The job is to grip a plain 30 mm machine shaft inside a gearbox's hollow output shaft, without play, at 197 N m peak in both directions.

A slit ring already sits in the output shaft's 55 mm counterbore. From the counterbore's floor, the ring reaches up to 13 mm and the output shaft ends at 26 mm. The ring's bore is a cone of 5° to the axis, 32.7 mm at the floor and 35.0 mm at the top. It has six M6 threads on a 44 mm circle, at 30° and every 60° from there, and plain metal between them except for its slit at 0°. Your part wedges into it. Screw heads may stand up to 5 mm above the output shaft's end.

Fitters must be able to take it off again on site, from above. It's hosed down now and then. 2,000 a year.

The bush has to shrink onto the shaft as it is pulled down, so it is a thin cone under a flange, slit right through by a 1.6 mm cut. I turn it from 42CrMo4, since the cone's wall is only about 1.4 mm at its thin end and carries the whole wedge pressure.

The cone is 15 mm long and grows to 35.5 mm under the flange. Set in the ring, it leaves 3 mm between flange and ring, so the screws tighten the taper before the flange can touch. The flange is 53 mm across, to clear the counterbore, and 7 mm thick.

A 5° taper sticks by friction and won't fall free. Three M5 threads between the six screw holes therefore take forcing screws, which push against the ring's plain face. M6 heads on this flange end 3 mm above the output shaft.

Bare 42CrMo4 rusts when it's hosed down, and water left standing in the open M5 threads and the slit could seize the bush. So once the six screws are tight, the fitter fills the threads, the slit, the gap round the flange and the screws' sockets with water-resistant grease. It must not go on the shaft or the cone before that, as they hold by friction. For the same reason, the shaft, the bush's bore and both cones are wiped free of grease before the bush is fitted again.

The part in build123d (millimetres):

```python
"""Clamp bush. z points up from the flange's underside, which is 16 mm above the counterbore's floor once the bush is set in the ring.

BUSH_Z gives the flange's heights from the gearbox's mid-plane, which lies 66 mm below that floor.
"""

import math
from build123d import *

EDGE = 0.5  # lead-in chamfer
DRAFT = 1  # degrees; only the default of lean(), which this turned part doesn't use
CLEAR = {3: 3.4, 4: 4.5, 5: 5.5, 6: 6.6, 8: 9}  # ISO 273
CLAMP_BORE = 30
BUSH_D, BUSH_Z, BUSH_CONE_D, BUSH_CONE, BUSH_TAPER = 53, (82, 89), 35.5, 15, 5
BUSH_PCD = 44
BUSH_M = 6
FORCING_M = 5
SLIT = 1.6
BUSH_SCREWS = [30 + 60 * k for k in range(6)]
FORCING_HOLES = [60 + 120 * k for k in range(3)]  # filled with grease, like the slit, once the six screws are tight
HIGH = (Align.CENTER, Align.CENTER, Align.MAX)


def polar(d, angles):
    return [(d / 2 * math.cos(math.radians(a)), d / 2 * math.sin(math.radians(a))) for a in angles]


def lean(height, angle=DRAFT):
    return height * math.tan(math.radians(angle))


def stepped(start, *steps, edge=EDGE, bore=False, origin=None):
    """Half the section of a shaft or bore from (diameter, end) steps, with its outer corners chamfered."""
    way, origin, points = -1 if bore else 1, start if origin is None else origin, []
    radii = [None, *(d / 2 for d, _ in steps), None]
    for (d, end), before, after in zip(steps, radii, radii[2:]):
        r = d / 2
        first, last = (edge if other is None else max(0, min(edge, way * (r - other) / 2)) for other in (before, after))
        points += [(r - way * first, start), (r, start + first)] if first else [(r, start)]
        points += [(r, end - last), (r - way * last, end)] if last else [(r, end)]
        start = end
    return [(r, z - origin) for r, z in points]


def section(outside, inside=None):
    """The sketch that is revolved about z."""
    inside = inside or [(0, outside[0][1]), (0, outside[-1][1])]
    return Plane.XZ * Face(Wire.make_polygon([*outside, *inside[::-1]]))


def drilled_hole(d, depth):
    Cylinder(d / 2, depth, align=HIGH, mode=Mode.SUBTRACT)


def block(xs, ys, zs, mode=Mode.ADD):
    with Locations((min(xs), min(ys), min(zs))):
        Box(*(abs(b - a) for a, b in (xs, ys, zs)), align=Align.MIN, mode=mode)


def taper_radius(z):
    return BUSH_CONE_D / 2 - lean(BUSH_Z[0] - z, BUSH_TAPER)


BUSH_T = BUSH_Z[1] - BUSH_Z[0]
CLAMP_BUSH = ([(taper_radius(BUSH_Z[0] - BUSH_CONE), -BUSH_CONE), (BUSH_CONE_D / 2, 0), *stepped(0, (BUSH_D, BUSH_T))],
              stepped(-BUSH_CONE, (CLAMP_BORE, BUSH_T), bore=True, origin=0))

with BuildPart() as bush:
    revolve(section(*CLAMP_BUSH), Axis.Z)
    with Locations(*[(x, y, BUSH_T) for x, y in polar(BUSH_PCD, BUSH_SCREWS)]):
        drilled_hole(CLEAR[BUSH_M], BUSH_T)
    with Locations(*[(x, y, BUSH_T) for x, y in polar(BUSH_PCD, FORCING_HOLES)]):
        drilled_hole(FORCING_M, BUSH_T)
    block((0, BUSH_D), (-SLIT / 2, SLIT / 2), (-BUSH_CONE, BUSH_T), Mode.SUBTRACT)

result = bush.part
```
